- Wrap of the dust box under the rear of a belt grinder: front, bottom, back and the attachment to the floor above. Two separate end plates close its sides.
- Datum: outer face of the housing's rear wall, underside of the floor, belt's middle. Distances run forward.
- Grit falls through slots in the floor, from 32.5 to 116.5 mm ahead and 60.5 mm to either side.
- Floor holes for M5, 40 mm to either side: a threaded pair 137 mm ahead, and a plain pair 20 mm ahead that can be reached from above. Behind the rear wall there is no floor.
- One end plate carries a port flange 94 mm square, centred 60 mm ahead and 66 down.
- Full of steel grit, about 2 litres at 4 kg per litre, it holds 8 kg.
- Dry workshop air. The box comes off for cleaning.
- Yearly need: 400.

Everything that falls through the slots has to land inside, and the side must be tall enough for the port. I fold one strip of 2 mm DC01, 130 mm wide, with six bends. That leaves only the two end seams to weld.

The width covers the 121 mm field of slots with 4.5 mm to spare on each side. The body is 124 mm long and 127 deep, so the port's flange ends 14 mm above the bottom. At the back an upper step reaches 22 mm further out, down to 44 mm.

The front tab turns outward and takes screws from below. At the rear there is no floor to screw to outside the box, so that tab turns inward. It ends 2.5 mm short of the slots. Nobody can reach a screw head under it, so it gets clinch nuts and the screws come from above.

The grit in a full box pulls hardest on the rear pair of screws, with only 80 x 77 / 117 / 2 = 26 N each.

The model, in OpenSCAD:

```openscad
// Rear box.
// Origin: outer face of the box's front, underside of the floor, belt's middle.
// y runs to the rear and z up; the outer face of the housing's rear wall lies at y = 122.
// REAR_BOX_Y, BOX_SCREWS_Y and the first value of REAR_BOX_LIP count to the rear from a line 488 ahead of that face.
// The first two values of BOX_SCREWS_Y and of BOX_TABS belong to another box, further forward.

$fn = 96;

CLEAR_5 = 5.5;
CLINCH_HOLE = 6.4;
BOX_W = 134;
BOX_T = 2;
BOX_SCREW_X = 40;
REAR_BOX_Y = [366, 490];
REAR_BOX_H = 127;
REAR_BOX_LIP = [512, 44];
// from the front to the rear
BOX_SCREWS_Y = [-492, -334, 351, 468];
BOX_TABS = [35, 25, 25, 54];
eps = 0.01;

function span(ends) = ends[1] - ends[0];

function way(a, b) = (b - a) / norm(b - a);

function right(a) = [a.y, -a.x];

// One face of a sheet, depth to the right of the line through corners.
// The bends are square and have the inner radius r.
function sheet_face(t, corners, r, depth) =
    let (n = len(corners) - 1, steps = $fn / 4)
    concat(
        [corners[0] + right(way(corners[0], corners[1])) * depth],
        [for (k = [1 : n - 1])
            let (
                a = way(corners[k - 1], corners[k]),
                b = way(corners[k], corners[k + 1]),
                turn = cross(a, b),
                near = turn > 0 ? r : r + t,
                centre = corners[k] + (b - a) * near,
                radius = near + turn * depth
            )
            for (i = [0 : steps])
                centre + radius * (a * sin(90 * i / steps) - b * cos(90 * i / steps))],
        [corners[n] + right(way(corners[n - 1], corners[n])) * depth]
    );

// The section of a sheet that lies to the right of a line through corners; its bends have the inner radius t.
module folded(t, corners) {
    near = sheet_face(t, corners, t, 0);
    far = sheet_face(t, corners, t, t);
    polygon(concat(near, [for (k = [len(far) - 1 : -1 : 0]) far[k]]));
}

// Extrudes a (y, z) section to the right from x.
module side(x, length) {
    translate([x, 0, 0])
        rotate([90, 0, 90])
            linear_extrude(length)
                children();
}

module holes(d, depth, places) {
    for (place = places)
        translate([place.x, place.y, -depth - eps])
            cylinder(d = d, h = depth + 2 * eps);
}

length = span(REAR_BOX_Y);
lip = REAR_BOX_LIP[0] - REAR_BOX_Y[0];
step = -REAR_BOX_LIP[1];
t = BOX_T;

difference() {
    side(t - BOX_W / 2, BOX_W - 2 * t)
        folded(t, [
            [lip - BOX_TABS[3], 0],
            [lip, 0],
            [lip, step],
            [length, step],
            [length, -REAR_BOX_H],
            [0, -REAR_BOX_H],
            [0, -t],
            [-BOX_TABS[2], -t]
        ]);

    for (hole = [[CLEAR_5, BOX_SCREWS_Y[2]], [CLINCH_HOLE, BOX_SCREWS_Y[3]]])
        holes(hole[0], t, [for (x = [-BOX_SCREW_X, BOX_SCREW_X]) [x, hole[1] - REAR_BOX_Y[0]]]);
}
```
